A welded coolant tank stands over a shelf inside a chiller. This part closes its left end and carries that half of it.

Datum: x from the cabinet's mid-plane, y back from the front, z up from the bench.
- The tank's body is a U of stainless sheet: outside y = 200 to 368, underside z = 278, open top z = 410, closed by a sheet flush with it, lower outer corners rounded by 3.8. Its left edge is at x = -106.8.
- The shelf's top is at z = 270, with M4 nuts at x = -124, y = 235 and 340. Screwdrivers come from above.
- 6 mm of insulation goes under the tank.
- Full, the tank weighs about 7 kg. It is vented, so it only holds its own head of water.
- Water and water-glycol, -10 to +25 °C.
- 1,500 a year.

Wall and supports can be one piece, which saves two brackets and their welds on a wet wall. It is cut by laser from 1.21 mm 304 stainless, the same family as the body so that it welds and passivates with it.

The wall is 168 × 132, flush with the outside of the U, and its lower corners are rounded by 3.8 to follow the body's bends. So the seam runs along an outer edge, except at the supports, and a torch can reach it all round.

Two legs, 30 wide, continue the wall down by 8 and then turn outwards by 24. That leaves room for the 6 mm of insulation and puts the 4.5 screw holes beside the tank, in reach from above.

Each leg carries about 17 N with a lever of 16.6 from wall to screw: 17 × 16.6 / (30 × 1.21² / 6) = 39 MPa, far below the steel's yield of about 200.

The model, in FreeCAD:

```python
"""Left tank end."""

import math

import FreeCAD as App
import Part
from FreeCAD import Vector

X, Y, Z = Vector(1, 0, 0), Vector(0, 1, 0), Vector(0, 0, 1)
T = 1.21  # the sheet's thickness
SHELF_Z = 270
TANK_X, TANK_Y, TANK_Z = -108, (200, 368), (278, 410)
TANK_T = 1.9  # the body, which carries the ports and the drain valve
LEGS_Y = (235, 340)
LEG_W = 30
LEG_FOOT = 24
CLEAR = 4.5


def hole(point, way, d, reach=2.5):
    return Part.makeCylinder(d / 2, 2 * reach, point - way * reach, way)


def folded(x, y):
    """Leg folded from sheet: a foot on the shelf, bent up into the plate."""
    front = y - LEG_W / 2
    bend = Vector(x - T, front, SHELF_Z + 2 * T)
    middle = Vector(math.sqrt(0.5), 0, -math.sqrt(0.5))
    toe = Vector(x - LEG_FOOT, front, SHELF_Z)
    top = Vector(x + T, front, TANK_Z[0])

    outer = Part.Arc(bend - Z * 2 * T, bend + middle * 2 * T, bend + X * 2 * T)
    inner = Part.Arc(bend + X * T, bend + middle * T, bend - Z * T)
    section = Part.Wire([
        Part.LineSegment(toe, bend - Z * 2 * T).toShape(),
        outer.toShape(),
        Part.LineSegment(bend + X * 2 * T, top).toShape(),
        Part.LineSegment(top, top - X * T).toShape(),
        Part.LineSegment(top - X * T, bend + X * T).toShape(),
        inner.toShape(),
        Part.LineSegment(bend - Z * T, toe + Z * T).toShape(),
        Part.LineSegment(toe + Z * T, toe).toShape(),
    ])
    return Part.Face(section).extrude(Y * LEG_W)


x = TANK_X
end = Part.makeBox(T, TANK_Y[1] - TANK_Y[0], TANK_Z[1] - TANK_Z[0], Vector(x, TANK_Y[0], TANK_Z[0]))
bottom_corners = [e for e in end.Edges
                  if abs(e.Length - T) < 1e-4 and abs(e.CenterOfMass.z - TANK_Z[0]) < 1e-4]
end = end.makeFillet(2 * TANK_T, bottom_corners)
end = end.multiFuse([folded(x, y) for y in LEGS_Y]).removeSplitter()
for y in LEGS_Y:
    end = end.cut(hole(Vector(x - 16, y, SHELF_Z), Z, CLEAR, T + 1))

result = end
Part.show(result)
```
